Behind this cover runs the belt that bends a robot's wrist. All positions are from the wrist's bending axis on the forearm's side face, toward the elbow; the face has a 31.3 mm nose radius and is 72 mm wide at 136 mm. There the forearm's end flange rises from it, 13 mm high at the middle and rounded at 42.5 mm radius about the forearm's own axis, which lies 27 mm below the face. Round the axis lies a Ø50 gear ring whose screw heads stand 5.6 mm above the face. Over it turns a Ø37 pulley reaching 10.2 mm, with a Ø12 hub reaching 14.7 mm. A Ø41 pulley at 112.5 mm reaches 11 mm, and a Ø31 motor tail at 73.5 mm reaches 12.6 mm. M2.5 threads are at −28 on the centre line, 0 (±28 mm), 52 (±29.5) and 130 (±32). The yearly need is 1,500, for IP40 cells.

The cover follows what lies under it instead of being one tall box. It is 13 mm high at the wrist, rises to 19.5 mm over the motor tail and falls again toward the elbow. Only the pulley's hub needs more at the wrist, so a small dome there goes up to 17.5 mm. With a 1.7 mm wall, pulley and hub both have 1.1 mm of air.

The three screws at the nose stand close to the gear ring. They sit on posts 8 mm high, cut back inside by a Ø51 relief 6.2 mm deep, which clears the ring and its screw heads. The other four have 2 mm floors.

The cover is open at the elbow end, where the forearm's flange stands in front of the hollow. The flange is rounder than the cover, and a plain 1.7 mm wall leaves a slit up to 1.2 mm wide under each upper corner, which lets in the 1 mm wire that IP40 must keep out. So a lip thickens the wall there by 1 mm over the cover's last 2 mm, from 18 to 27 mm either side of the centre line. That leaves 0.2 mm; even aslant, across the 0.8 mm joint between cover and flange, the way in is under 0.9 mm. A ramp leads up to the lip, so that it draws with the rest.

Injection-moulded ABS makes this shape in one shot; everything draws one way, so the mould needs no slides.

CAD program (FreeCAD, mm):

```python
"""Right forearm cover."""

from math import acos, atan2, cos, hypot, radians, sin, tan

import FreeCAD as App
import Part
from FreeCAD import Vector

CLEAR = {2.5: 2.9, 3: 3.4, 4: 4.5, 5: 5.5, 6: 6.6, 8: 9}


def grid(us, vs):
    return [(u, v) for u in us for v in vs]


def both(v):
    return -v, v


J5_FLANGE = 50
COVER_WALL = 2
COVER_DRAFT = 2
BOSS_FILLET = 1
FORE_FLANGE = -136
FORE_HALF = 27
FORE_R = 32
FORE_ROOT = 36.5
FORE_COVER_HOLES = [(-28, 0), *grid([0], both(28)), *grid([52], both(29.5)), *grid([130], both(32))]
FORE_COVER_WALL = 1.7
CREASE_FILLET = 4
SKIRT_FILLET = 1.3
RIGHT_COVER = [(-34, 13, 24), (9, 13, 24), (24, 14, 24), (69, 18.5, 23), (73, 19.5, 22), (92, 19.5, 22), (139, 12.7, 22)]
RIGHT_COVER_DOME = (26, 17.5)  # over the J5 pulley's hub
RIGHT_COVER_RELIEF, RIGHT_COVER_SEAT = 6.2, 8  # over the J5 ring and its screws, and the level of the three cover screws round them
RIGHT_COVER_LIP = (42.7, 2)  # at the open end: radius about the forearm's axis, 0.2 outside the flange's edge, and length


def line(a, b):
    return Part.LineSegment(a, b).toShape()


def arc(a, b, c):
    return Part.Arc(a, b, c).toShape()


def bend(u, v, r):
    """Start, middle and end of the arc that rounds a corner from level to 45 degrees down."""
    u, v = u - r * tan(radians(22.5)), v - r
    return [(u + r * sin(radians(a)), v + r * cos(radians(a))) for a in (0, 22.5, 45)]


def section(x, high, flat, crease):
    """A cover's cross-section: a flat top with sides sloping at 45 degrees."""
    foot_r, foot_l = Vector(x, flat + 24, high - 24), Vector(x, -flat - 24, high - 24)
    if not crease:
        top_r, top_l = Vector(x, flat, high), Vector(x, -flat, high)
        return Part.makePolygon([top_r, foot_r, foot_l, top_l, top_r])
    points = bend(flat, high, crease)
    a, b, c = [Vector(x, y, z) for y, z in points]
    d, e, f = [Vector(x, -y, z) for y, z in reversed(points)]
    return Part.Wire([arc(a, b, c), line(c, foot_r), line(foot_r, foot_l), line(foot_l, d), arc(d, e, f), line(f, a)])


def forearm_outline(r, root, length, z, inset=0):
    """Round at the wrist axis, widening along u."""
    turn = atan2(root, length) + acos(r / hypot(root, length))
    r, length = r - inset, length - inset
    root = (r - length * cos(turn)) / sin(turn)
    u, v = r * cos(turn), r * sin(turn)
    a, b, c, d = Vector(u, -v, z), Vector(length, -root, z), Vector(length, root, z), Vector(u, v, z)
    return Part.Wire([line(a, b), line(b, c), line(c, d), arc(d, Vector(-r, 0, z), a)])


def slot(r, z):
    """A slot 16 long between centres, from the origin along x."""
    a, b, c, d = Vector(0, -r, z), Vector(16, -r, z), Vector(16, r, z), Vector(0, r, z)
    return Part.Wire([line(a, b), arc(b, Vector(16 + r, 0, z), c), line(c, d), arc(d, Vector(-r, 0, z), a)])


def screw_notches(spots, d, floor, height, less):
    """Drafted notches for the screw heads, open toward the rim: (u, v, direction). A cover's hollow goes round them."""
    drop = height + 1 - floor + (floor + 2 if less else 0)
    wide = d + 2 * less + 2 * (height + 1 - floor) * tan(radians(COVER_DRAFT))
    narrow = wide - 2 * drop * tan(radians(COVER_DRAFT))
    notches = []
    for u, v, way in spots:
        notch = Part.makeLoft([slot(wide / 2, height + 1), slot(narrow / 2, height + 1 - drop)], True, True)
        notch.Placement = App.Placement(Vector(u, v, 0), App.Rotation(Vector(0, 0, 1), way))
        notches.append(notch)
    return notches


def ridges(core):
    """The sharp edges of a cover's core that would leave a notch in the moulding: not those of its foot or its open end."""
    sharp = []
    for edge in core.Edges:
        if edge.Degenerated or edge.Length < 0.001:
            continue
        middle = edge.valueAt((edge.FirstParameter + edge.LastParameter) / 2)
        faces = core.ancestorsOfType(edge, Part.Face)
        if len(faces) != 2 or not -FORE_R <= middle.x <= -FORE_FLANGE:
            continue
        a, b = [face.normalAt(*face.Surface.parameter(middle)) for face in faces]
        if min(a.z, b.z) <= -0.3 or a.getAngle(b) <= radians(35):
            continue
        # beside an outside corner this point is in the open, beside an inside corner it is in the material
        if not core.isInside(middle + (a - b) * 0.01, 1e-6, False):
            sharp.append(edge)
    return sharp


def forearm_cover_skin(rows, less, nose_seat=COVER_WALL):
    crease = CREASE_FILLET if less else 0
    skin = Part.makeLoft([section(u, high - less, flat - 0.4 * less, crease) for u, high, flat in rows], True, True)
    skin = skin.removeSplitter()

    foot = -1 if less else 0
    size = FORE_R - 0.7 - less, FORE_ROOT - 0.7 - less, -FORE_FLANGE - 0.4 + less
    skirt = Part.makeLoft([forearm_outline(*size, foot),
                           forearm_outline(*size, foot + 24, 24 * tan(radians(COVER_DRAFT)))], True, True)
    skin = skin.common(skirt).removeSplitter()
    if less:
        skin = skin.makeFillet(SKIRT_FILLET, ridges(skin))

    ways = [180 if not v else (45 if u > 100 else 90) * v / abs(v) for u, v in FORE_COVER_HOLES]
    notches = [(*spot, way) for spot, way in zip(FORE_COVER_HOLES, ways)]
    for notch in screw_notches(notches[:3], 5.1, nose_seat, 20, less) + screw_notches(notches[3:], 5.1, COVER_WALL, 20, less):
        skin = skin.cut(notch)
    if less:
        skin = skin.makeFillet(BOSS_FILLET, ridges(skin))
    return skin


def right_cover_skin(less=0):
    d, high = RIGHT_COVER_DOME
    skin = forearm_cover_skin(RIGHT_COVER, less, RIGHT_COVER_SEAT)
    if less:
        r, height = (J5_FLANGE + 1) / 2, RIGHT_COVER_RELIEF + 1
        relief = Part.makeCone(r, r - height * tan(radians(1)), height, Vector(0, 0, -1))
        skin = skin.fuse(relief).removeSplitter()

    level = high - less
    a, b, c = [Vector(x, 0, z) for x, z in bend(d / 2 - 2 - 0.4 * less, level, 4 - less)]
    base, rim, tip = Vector(0, 0, level - 5), Vector(d / 2 + 3 - 0.4 * less, 0, level - 5), Vector(0, 0, level)
    profile = Part.Wire([line(base, rim), line(rim, c), arc(c, b, a), line(a, tip), line(tip, base)])
    dome = Part.Face(profile).revolve(Vector(0, 0, 0), Vector(0, 0, 1), 360)
    skin = skin.fuse(dome).removeSplitter()
    # where the dome meets the top
    dome_foot = [e for e in skin.Edges
                 if e.BoundBox.ZMax < level - 2 and all(hypot(v.X, v.Y) < d / 2 + 4 for v in e.Vertexes)]
    skin = skin.makeFillet(BOSS_FILLET + less, dome_foot)

    if less:  # the lip keeps a 1 mm wire out over the flange's round edge; its ramp lets the core draw
        r, length = RIGHT_COVER_LIP
        end = -FORE_FLANGE - 0.4
        points = [Vector(end + x, 0, -FORE_HALF - radius)
                  for radius, x in [(r, -length), (r, 3), (r + 8, 3), (r + 8, -length - 8), (r, -length)]]
        lip = Part.Face(Part.makePolygon(points)).revolve(Vector(end, 0, -FORE_HALF), Vector(1, 0, 0), 360)
        skin = skin.cut(lip).removeSplitter()
    return skin


wall = FORE_COVER_WALL
holes = FORE_COVER_HOLES
screw = 2.5
seat = RIGHT_COVER_SEAT

part = right_cover_skin(0).cut(right_cover_skin(wall))
for u, v in holes:
    part = part.cut(Part.makeCylinder(CLEAR[screw] / 2, seat, Vector(u, v, 0)))

result = part.removeSplitter()
Part.show(result)
```
